For the key lock of a toy safe, design the arm that the key swings behind a fixed strike.

Depths are from the door's front face, other distances from the lock's axis. The lock's plug ends 8 mm back in a 6 mm square, 1.4 mm long, with an M4 thread for a screw and a 9 mm washer. The strike ends 19.5 mm left, its rear face 4.76 mm back. The side wall is 35.9 mm left. Above, another lock's disc turns within 15 mm of the axis, 5.5 to 6.8 mm back.

Locked, the arm points left; a quarter turn brings it straight down, where it must be clear of the strike. Pulling on the locked door loads it with 39 N at the strike's edge. The strike has a paint film of 0.08 mm. 200,000 pieces a year.

The plug's end is 8 mm back but the strike's rear face only 4.76, so a flat arm would leave over 3 mm of rattle. I crank it forward by 2.4 mm at 30 degrees, which puts the tongue 0.8 mm behind the strike.

It is stamped from 1.5 mm S355 and zinc-plated. That thickness stands 0.1 mm above the plug's square, so the screw clamps the arm and not the square.

The tongue reaches 24 mm, 4.5 mm past the strike's edge. The arm is 16 mm wide. Pointing left, it stays 7 mm below the disc above; pointing down, it clears the strike by 11.5 mm.

The weakest section runs through the 6.15 mm square hole. There 39 N × 19.5 mm on the remaining 9.85 mm of width gives about 205 MPa, well below the steel's 355.

Bends have a 2.5 mm inside radius, so one stroke forms them without cracking. The hub is rounded about the axis, and the tip's corners have 3 mm radii.

The part in CadQuery (millimetres):

```python
"""Cam."""

from math import radians, tan
import cadquery as cq

FLANGE = 4
BRACKET_T = 0.76
DRIVE_PLAY = 0.15
BOLT_PLAY = 0.8  # between the strike and the disc or cam behind it
BOLT_Y = FLANGE + BRACKET_T + BOLT_PLAY
BARREL_L = 8
CAM_T, CAM_W, CAM_SQUARE, CAM_REACH = 1.5, 16, 6, 24
CRANK_X, CRANK_ANGLE, CAM_BEND_R, CAM_TIP_R = 10, 30, 2.5, 3
hub_y, tongue_y = BARREL_L + CAM_T / 2, BOLT_Y + CAM_T / 2
# the strip runs past the hub, whose round end is cut by the outline
CAM_PATH = [(CAM_W, hub_y), (-CRANK_X, hub_y), (-CRANK_X - (hub_y - tongue_y) / tan(radians(CRANK_ANGLE)), tongue_y), (-CAM_REACH, tongue_y)]

# the two sides of the strip, with sharp corners at the bends
miter = CAM_T / 2 * tan(radians(CRANK_ANGLE / 2))
shifts = [0, miter, miter, 0]
upper = [(x - s, y + CAM_T / 2) for (x, y), s in zip(CAM_PATH, shifts)]
lower = [(x + s, y - CAM_T / 2) for (x, y), s in zip(CAM_PATH, shifts)]

cam = cq.Workplane("XY").polyline(upper + lower[::-1]).close().extrude(CAM_W / 2, both=True)
for (x, y), r in [
    (upper[1], CAM_BEND_R + CAM_T),
    (lower[1], CAM_BEND_R),
    (upper[2], CAM_BEND_R),
    (lower[2], CAM_BEND_R + CAM_T),
]:
    cam = cam.edges(cq.selectors.NearestToPointSelector((x, y, 0))).fillet(r)

outline = (
    cq.Workplane("XZ")
    .moveTo(0, -CAM_W / 2)
    .threePointArc((CAM_W / 2, 0), (0, CAM_W / 2))
    .lineTo(-CAM_REACH, CAM_W / 2)
    .lineTo(-CAM_REACH, -CAM_W / 2)
    .close()
    .moveTo(0, 0)
    .rect(CAM_SQUARE + DRIVE_PLAY, CAM_SQUARE + DRIVE_PLAY)
    .extrude(-2 * BARREL_L)
    .edges("|Y and <X")
    .fillet(CAM_TIP_R)
)

result = cam.intersect(outline)
```
